Background: the last piece of a robot thumb, which presses objects against the fingers. Visitors should see the air tube working inside it. Datum: palm face, mid-width, joint plane; mm.

Requirements:
- Hinge pin 1.5, 0.775 above the palm face; the metal curl round it reaches 1.6 forward and 2.4 up.
- Hinge leaf 15 wide and 14 long on the palm face, held by M1.6 screws at (4.475, ±5) and (11.5, −5).
- Air tube 11.2 across, axis 9.2 up, ending in a 5.2 plug seated 14 inside the joint. The line ends here.
- Wire stirrup, legs 0.5 thick at ±3.8, from pin to tube.
- Two band posts, M1.6, seated at ±8, 10.5 from the joint and 15.1 up.
- Thumb reach: 33 to 40 from the joint.
- Up to 6 N at the tip, 26 N from the tube.
- No sensors. Travel 0 to 90°, stopped at 0° by the end faces.
- Five a year.

Seeing the tube calls for a clear plastic, and five pieces a year for milling, so this is polycarbonate. It is 35 mm long, 16 mm wide and 17 mm deep.

The length follows from the inside. The 11.5 mm bore is 14 mm deep, and the drill for the plug's seat ends 19 mm from the joint. Only then does the outside start to taper, at about 20 mm, through 24 mm radii into a 6 mm nose. The tip is therefore solid where it presses, and there is no thin wall over the air.

The seat is reamed to 5 mm and ends blind; the plug has no bore, which closes the line. The end face is square below the tube's axis, as the stop, and leans back above it. It has a rebate for the hinge curl and two shallow slots for the stirrup. With no sensor there is no wire groove in the palm side.

The model, in FreeCAD:

```python
"""Thumb tip.

The origin lies on the back of the tip, mid-width in the joint plane; x runs toward the nose, and the palm face is at z = -17.
"""

import math
import FreeCAD as App
import Part
from FreeCAD import Vector

WIDTH, DEPTH = 16, 17
THUMB_TIP = 35
BEVEL = 1.2  # each end leans back above the bellows' axis; below it the segments butt, and stop the joint
NOSE_R, PAD_R = 6, 24
AXIS_Z = -7.8  # axis of the bellows
BORE, BORE_DEEP, LEAD_IN = 11.5, 14, 0.4
MOUTH_DEEP, MOUTH_ANGLE, MOUTH_R = 1, 30, 7.6  # the funnel that leads the folds back into a bore
SEAT, SEAT_DEEP = 5, 3  # reamed seat of a stem
SEAT_DRILL, SEAT_DRILL_DEEP = 4.8, 3.6
POST_X, POST_Z = 10.5, -1.9
CURL = 90  # the travel of each joint of a digit, from stop to stop
STRIP_T = 0.76
FORK_EYE = 1.55
FORK_GAP = 8.3
PIN_Z, STRIP_Z = FORK_EYE / 2 - DEPTH, -DEPTH - STRIP_T
STOP_HEAD, STOP_HEAD_H, STOP_EDGE = 3, 1.6, 0.16  # the head of a stop screw, ISO 4762 M1.6, and its chamfer
HINGE_SCREW_X = (PIN_Z - STRIP_Z + STOP_HEAD_H - STOP_EDGE) * math.tan(math.radians(CURL / 2)) + STOP_HEAD / 2  # from the pin to a stop screw
HINGE_SCREW_Y, LONE_SCREW_X = 5, 11.5
REBATE_L, REBATE_H, END_CUT_W = 1.8, 2.5, 3.175  # room for the curls in each end face
BAIL_ROOM = 0.4
M1_6 = (1.6, 0.35, 1.25, 3.8, 4.4)


def mouth_at(lean=4, back=0.3):
    """The point of a bore's funnel. The face round the bore lies back from the joint plane and leans, so the funnel is set toward the digit's back to come out even all round."""
    slope = math.tan(math.radians(MOUTH_ANGLE))
    return Vector(back + MOUTH_DEEP + BORE / 2 / slope, 0, AXIS_Z + BORE / 2 * math.tan(math.radians(lean)) * slope)


def leaf_screws():
    """A pair beside the joint, and a lone one further in."""
    return [(HINGE_SCREW_X, HINGE_SCREW_Y), (HINGE_SCREW_X, -HINGE_SCREW_Y), (LONE_SCREW_X, -HINGE_SCREW_Y)]


def end_cuts():
    """The slots in an end face: the rebate for the curls, and room for the bail's legs."""
    z, y = REBATE_H - END_CUT_W / 2 - DEPTH, (FORK_GAP - END_CUT_W) / 2
    cuts = [Part.makeBox(2 * REBATE_L, WIDTH, REBATE_H, Vector(-REBATE_L, -WIDTH / 2, -DEPTH))]
    for side in (1, -1):
        cuts.append(Part.makeBox(2 * BAIL_ROOM, END_CUT_W, AXIS_Z - z, Vector(-BAIL_ROOM, side * y - END_CUT_W / 2, z)))
    return cuts


def pad_start(length):
    return length - NOSE_R - math.sqrt((PAD_R - NOSE_R) ** 2 - (PAD_R - DEPTH / 2) ** 2)


PAD_ARC = math.degrees(math.acos((PAD_R - DEPTH / 2) / (PAD_R - NOSE_R)))  # where a tip's pad runs into its nose


def tip_side(length):
    start, lean = pad_start(length), math.radians(PAD_ARC)

    def pad_point(angle):
        return start + PAD_R * math.sin(angle), PAD_R * (1 - math.cos(angle))

    def point(x, z):
        return Vector(x, -WIDTH / 2, z)

    x, drop = pad_point(lean)
    mid_x, mid_drop = pad_point(lean / 2)
    outline = Part.makePolygon([point(start, 0), point(BEVEL, 0), point(0, AXIS_Z), point(0, -DEPTH), point(start, -DEPTH)])
    arcs = [
        Part.Arc(point(start, -DEPTH), point(mid_x, mid_drop - DEPTH), point(x, drop - DEPTH)),
        Part.Arc(point(x, drop - DEPTH), point(length, -DEPTH / 2), point(x, -drop)),
        Part.Arc(point(x, -drop), point(mid_x, -mid_drop), point(start, 0)),
    ]
    return Part.Face(Part.Wire(outline.Edges + [arc.toShape() for arc in arcs]))


def drill(d, deep, at, way):
    return Part.makeCylinder(d / 2, deep, at, way)


def drill_blind(d, deep, at, way):
    return [drill(d, deep, at, way), Part.makeCone(d / 2, 0, 0.3 * d, at + way * deep, way)]


def countersink(d, hole, at, way):
    return Part.makeCone(d / 2, hole / 2, (d - hole) / 2, at, way)


def tap(thread, at, way):
    major, _, core, thread_deep, deep = thread
    return [drill(major, thread_deep, at, way), drill(core, deep, at, way)]


def bellows_bore():
    way = Vector(1, 0, 0)
    seat = Vector(BORE_DEEP, 0, AXIS_Z)
    return [
        drill(BORE, BORE_DEEP, Vector(0, 0, AXIS_Z), way),
        drill(SEAT, SEAT_DEEP, seat, way),
        countersink(SEAT + LEAD_IN, SEAT, seat, way),
        *drill_blind(SEAT_DRILL, SEAT_DRILL_DEEP, seat, way),
    ]


def funnel():
    return Part.makeCone(0, MOUTH_R, MOUTH_R / math.tan(math.radians(MOUTH_ANGLE)), mouth_at(), Vector(-1, 0, 0))


length = THUMB_TIP

part = tip_side(length).extrude(Vector(0, WIDTH, 0))

cutters = bellows_bore() + [funnel()] + end_cuts()
for side in (1, -1):
    cutters += tap(M1_6, Vector(POST_X, side * WIDTH / 2, POST_Z), Vector(0, -side, 0))
for x, y in leaf_screws():
    cutters += tap(M1_6, Vector(x, y, -DEPTH), Vector(0, 0, 1))

for cutter in cutters:
    part = part.cut(cutter)

result = part.removeSplitter()
Part.show(result)
```
